A 208Y/120 V panelboard receives its feeder's neutral at one cable lug. This conductor takes it to three terminal bars on each side. In mm: X from the panel's centreline, Y up from the phase lugs' studs, Z forward from the inner bars' backs.

- Lug: sole 25.4 wide, M6 stud at (87, -39.5), locating pin of 5 at (94, -51.5).
- Bars: 8.5 wide and 15 high, at X ±79, ±91 and ±103, with backs at Z 0, 12 and 24.
- Bar joints: Y -80 on the left, -21.2 on the right. The inner bars are screwed from the front, the others sideways at Z 20 and 32.
- Moulded base: 4.8 mm screws at (±26.2, -77).
- Phase cables pass in front between X -66 and 66, so stay flat there.
- Current: 225 A in all. The middle and outer bars serve 20 circuits on the left and 9 on the right, 20 A each.
- Unvented cabinet; 12,000 a year.

One piece of copper reaches from the lug to all six bars, with no joint in between. It is blanked from 3.5 mm ETP copper, folded, drilled, tapped and tinned. That thickness gives M4 screws five threads.

The crossing is 22 mm wide, or 77 mm². At 225 A that is 2.9 A/mm², well above the usual 1.55 for copper bus, so its temperature must be tested. Around the base screws it widens to 28 mm, which leaves (28 - 5.2) × 3.5 = 80 mm² beside a hole.

The middle and outer bars stand 3.5 mm apart. A riser folded up at each end fills that gap, and one bar is screwed to either face. The left riser is 17 mm wide as far as the middle bar, because 20 circuits pass there. Above that, and on the right, 11 mm gives 38.5 mm² clear of the threaded holes, or 135 A at 3.5 A/mm². One phase's neutrals should therefore be spread over both sides.

The copper under the lug's outer edge stops 3.5 mm short of the right riser, leaving its fold free.

The model, in FreeCAD:

```python
"""Neutral strap. Crosses under the feeder from the neutral lug to the left bars. The inner bars lie on it; a riser folded up at each end carries the other two.
Z = 0 is the strap's back, 3.5 behind the inner bars' backs, from which the brief counts."""

import FreeCAD as App
import Part
from FreeCAD import Vector

SIDES = (-1, 1)
M4 = 4
TAPPING_CLEAR = 5.2
M5_PILOT = 4.2
STUD_HOLE = 6
STUD_COUNTERSINK = 10.6
BUS_PITCH = 52.4
BUS_THICK = 6.35
LUG_WIDTH = 25.4
LUG_PIN = 5
LUG_PIN_X = 7
LUG_PIN_Y = -12
NEUTRAL_LUG_X, NEUTRAL_LUG_Y = 87, -39.5
SUPPORT_INNER = 68.5
STRAP_THICK, STRAP_WIDTH, STRAP_Y, STRAP_TOE, STRAP_CORNER = 3.5, 22, -77, 6, 1.5
TOE_HOLE = (-77, -87.5)
BAR_WIDTH = 8.5
BAR_HEIGHT = 15
BAR_BORE_HEIGHT = 8
MIDDLE_BAR_X, BAR_STEP = 91, 12
BAR_XS = [MIDDLE_BAR_X + k * (BAR_WIDTH + STRAP_THICK) for k in (-1, 0, 1)]
WAY, FIRST_WAY_Y, LONG_WAYS, SHORT_WAYS = 8.4, 4, 10, 3
RISER_WIDTH = 11
RISER_RADIUS = 4.5
RISER_HAUNCH = 6


def strip(path, thick, radius, y):
    """Section of a folded sheet: path is its middle line, radius the inside of its square bend."""
    start, corner, end = [Vector(x, y, z) for x, z in path]
    along = (corner - start).normalize()
    up = (end - corner).normalize()
    out = (along - up).normalize()
    centre = corner + (up - along) * (radius + thick / 2)
    outside = radius + thick
    half = thick / 2
    edges = [
        Part.LineSegment(start - up * half, centre - up * outside),
        Part.Arc(centre - up * outside, centre + out * outside, centre + along * outside),
        Part.LineSegment(centre + along * outside, end + along * half),
        Part.LineSegment(end + along * half, end - along * half),
        Part.LineSegment(end - along * half, centre + along * radius),
        Part.Arc(centre + along * radius, centre + out * radius, centre - up * radius),
        Part.LineSegment(centre - up * radius, start + up * half),
        Part.LineSegment(start + up * half, start - up * half),
    ]
    return Part.Face(Part.Wire([e.toShape() for e in edges]))


def pierce(points, d, way=Vector(0, 0, 1), reach=200):
    return [Part.makeCylinder(d / 2, 2 * reach, Vector(*p) - way * reach, way) for p in points]


def mirrored(path):
    return path + [(-x, y) for x, y in reversed(path)]


def stud_seat(x, y):
    """Hole for a lug's stud, countersunk from behind."""
    depth = (STUD_COUNTERSINK - STUD_HOLE) / 2
    sink = Part.makeCone(STUD_COUNTERSINK / 2, STUD_HOLE / 2, depth, Vector(x, y, 0))
    return sink.fuse(Part.makeCylinder(STUD_HOLE / 2, BUS_THICK - depth, Vector(x, y, depth)))


BAR_SEATS = [(x, STRAP_THICK + k * BAR_STEP) for k, x in enumerate(BAR_XS)]
LONG_TIE_Y, SHORT_TIE_Y = FIRST_WAY_Y - LONG_WAYS * WAY, FIRST_WAY_Y - SHORT_WAYS * WAY
TIES = [(-1, LONG_TIE_Y), (1, SHORT_TIE_Y)]
INNER_BAR_FIXINGS = [(side * BAR_XS[0], y, 0) for side, y in TIES]

low, high, top = STRAP_Y - STRAP_WIDTH / 2, STRAP_Y + STRAP_WIDTH / 2, SHORT_TIE_Y + WAY
inner, outer, seat = BAR_XS[0] - STRAP_TOE + 1, BAR_XS[0] + STRAP_TOE, NEUTRAL_LUG_X + LUG_WIDTH / 2
riser, relief = (BAR_XS[1] + BAR_XS[2]) / 2, SHORT_TIE_Y - RISER_WIDTH / 2 - STRAP_THICK
root, heel = riser - RISER_RADIUS - STRAP_THICK, LONG_TIE_Y - RISER_WIDTH / 2 - RISER_HAUNCH
# Around the base screws it is wider, and so keeps its section there
belly = mirrored([(-BUS_PITCH - STRAP_TOE, low), (-BUS_PITCH, low - STRAP_TOE)])
fold = [(root, STRAP_THICK / 2), (riser, STRAP_THICK / 2), (riser, STRAP_THICK + 2 * BAR_STEP + BAR_HEIGHT)]

outline = [(-root, heel), (-outer, low - STRAP_TOE), (-SUPPORT_INNER, low - STRAP_TOE), (-SUPPORT_INNER, low), *belly, (seat, low),
           (seat, relief), (root, relief), (root, top), (inner, top), (inner, high), (-root, high)]
wire = Part.makePolygon([Vector(x, y, 0) for x, y in outline + outline[:1]])
part = Part.Face(wire).extrude(Vector(0, 0, STRAP_THICK))
# The corner where the haunch starts stays sharp
sharp = Vector(-root, heel, STRAP_THICK / 2)
corners = [e for e in part.Edges
           if e.BoundBox.ZLength > STRAP_THICK / 2 and e.CenterOfMass.distanceToPoint(sharp) > 0.01]
part = part.makeFillet(STRAP_CORNER, corners)

risers = []
for side, y in TIES:
    section = strip([(side * x, z) for x, z in fold], STRAP_THICK, RISER_RADIUS, y - RISER_WIDTH / 2)
    risers.append(section.extrude(Vector(0, RISER_WIDTH, 0)))
# The left riser serves twenty ways: a haunch gives it 60 mm2 as far as the middle bar
haunch = [(-x, min(z, BAR_SEATS[1][1] + BAR_HEIGHT)) for x, z in fold]
risers.append(strip(haunch, STRAP_THICK, RISER_RADIUS, heel).extrude(Vector(0, RISER_HAUNCH, 0)))
part = part.multiFuse(risers).removeSplitter()

holes = pierce([(0, y, z + BAR_BORE_HEIGHT) for _, y in TIES for _, z in BAR_SEATS[1:]], M4, Vector(1, 0, 0))
holes.append(stud_seat(NEUTRAL_LUG_X, NEUTRAL_LUG_Y))
holes += pierce([(NEUTRAL_LUG_X + LUG_PIN_X, NEUTRAL_LUG_Y + LUG_PIN_Y, 0)], LUG_PIN)
holes += pierce([(side * BUS_PITCH / 2, STRAP_Y, 0) for side in SIDES], TAPPING_CLEAR)
holes += pierce(INNER_BAR_FIXINGS, M4)
# The toe's hole is spare
holes += pierce([(*TOE_HOLE, 0)], M5_PILOT)
for hole in holes:
    part = part.cut(hole)

result = part.removeSplitter()
Part.show(result)
```
